Behind a sample changer's disc, a deck carries the rinse tank, surrounds a column and catches spilt acid and water. Datum: the deck's top face, disc axis, x to the rear, y left. The cover above has a notch from x 205 back, 312 wide; a foam seal 5 wide lies under its edge, 1 outside the notch, and presses on the deck. The case's sides are 377.6 apart inside. Welded to the deck: a rim plate along x 298; a collar 72.8 × 80.8, corners 11.2, round the column at (251,80); a 12 mm drain tube at (250,−109); closed M4 nuts with 6.3 pilots, for the tank on 66 × 68 about (254,−48) and for a sensor at (254,26); and a strip 12 × 62 under (209,−38). It rests on a post at (204,130) and a bracket near (218,−104). The tank weighs about 5 N, or 7 N full. 200 a year.

Water will stand on this sheet and its welds, so it is 304 stainless, painted after welding. It is 2 mm thick, which lets nuts, collar and tube be welded all round without burning through.

The seal sets the outline. Its front strip runs from x 199 to 204 and its sides reach y ±162. The deck starts at x 194 and is 370 wide, so the foam lies on flat metal everywhere, clear of the front bend. The rear edge ends at x 298 against the rim plate.

The front edge turns down 12 mm. It stiffens the span between post and bracket, and the top stays flat for the seal.

Openings for welded-in parts are laser-cut 0.1 larger than those parts: the column's opening, the drain at 12.1 and the five nut holes at 6.4. Two slots of 4 × 10 lie over the strip, which closes them.

The part in build123d (millimetres):

```python
"""Deck. With rim, upstand, strip, closed nuts and drain tube welded tight to it, it is a tray that empties to a hose at the rear."""

from build123d import *

BLIND_NUT_HOLE = 6.4
SKIN_T = 1.2
FRAME_T = 2
FRAME_R = 2
WELD_GAP = 0.1
REAR_X = 298
DECK_FRONT_X = 194
DECK_W = 370
DECK_LIP_H = 12
DECK_DRAIN = (250, -109)
DRAIN_TUBE_D = 12
LEAK_SENSOR_AT = (254, 26)
DECK_SLOT_X, DECK_SLOT_Y, DECK_SLOT_PITCH, DECK_SLOT = 209, -38, 42, (4, 10)
UPSTAND_GAP = 0.4
SHAFT_Y = 80
COLUMN_X = 251
COLUMN_L = 76
COLUMN_W = 84
COLUMN_R = 10
UPSTAND_L, UPSTAND_W = [side - 2 * (SKIN_T + UPSTAND_GAP) for side in (COLUMN_L, COLUMN_W)]
TANK_X = 254
TANK_Y = -48
FLANGE_SCREWS = (66, 68)
DOWN = (Align.CENTER, Align.CENTER, Align.MAX)


def grid(pitch_x, pitch_y, about=(0, 0)):
    return [(about[0] + i * pitch_x / 2, about[1] + j * pitch_y / 2) for i in (-1, 1) for j in (-1, 1)]


TANK_AT = (TANK_X, TANK_Y)
DECK_WELD_NUTS = [*grid(*FLANGE_SCREWS, TANK_AT), LEAK_SENSOR_AT]


def bent_section(points, t, radii, plane):
    """The section of a bent sheet: one face runs through the points, the metal lies to its left, radii are the inner ones."""
    line = [Vector(*p) for p in points]
    ways = [(b - a).normalized() for a, b in zip(line, line[1:])]
    left = [Vector(-w.Y, w.X) for w in ways]
    mitres = [left[0], *((a + b) / (1 + a.dot(b)) for a, b in zip(left, left[1:])), left[-1]]
    other = [p + m * t for p, m in zip(line, mitres)]
    with BuildSketch() as section:
        Polygon(*[(p.X, p.Y) for p in line + other[::-1]], align=None)
        for k, r in enumerate(radii):
            outside, inside = (line, other) if ways[k].cross(ways[k + 1]).Z > 0 else (other, line)
            fillet(section.vertices().sort_by_distance(inside[k + 1])[0], r)
            fillet(section.vertices().sort_by_distance(outside[k + 1])[0], r + t)
    return plane * section.sketch


def bore(d, depth):
    Cylinder(d / 2, depth, align=DOWN, mode=Mode.SUBTRACT)


with BuildPart() as deck:
    extrude(bent_section([(REAR_X, 0), (DECK_FRONT_X, 0), (DECK_FRONT_X, -DECK_LIP_H)], FRAME_T, [FRAME_R], Plane.XZ), DECK_W / 2, both=True)
    with BuildSketch():
        with Locations((COLUMN_X, SHAFT_Y)):
            RectangleRounded(UPSTAND_L + WELD_GAP, UPSTAND_W + WELD_GAP, COLUMN_R + SKIN_T)
        with Locations((DECK_SLOT_X, DECK_SLOT_Y)), GridLocations(0, DECK_SLOT_PITCH, 1, 2):
            Rectangle(*DECK_SLOT)
        with Locations(DECK_DRAIN):
            Circle((DRAIN_TUBE_D + WELD_GAP) / 2)
    extrude(amount=-FRAME_T, mode=Mode.SUBTRACT)
    with Locations(*DECK_WELD_NUTS):
        bore(BLIND_NUT_HOLE, FRAME_T)

result = deck.part
```
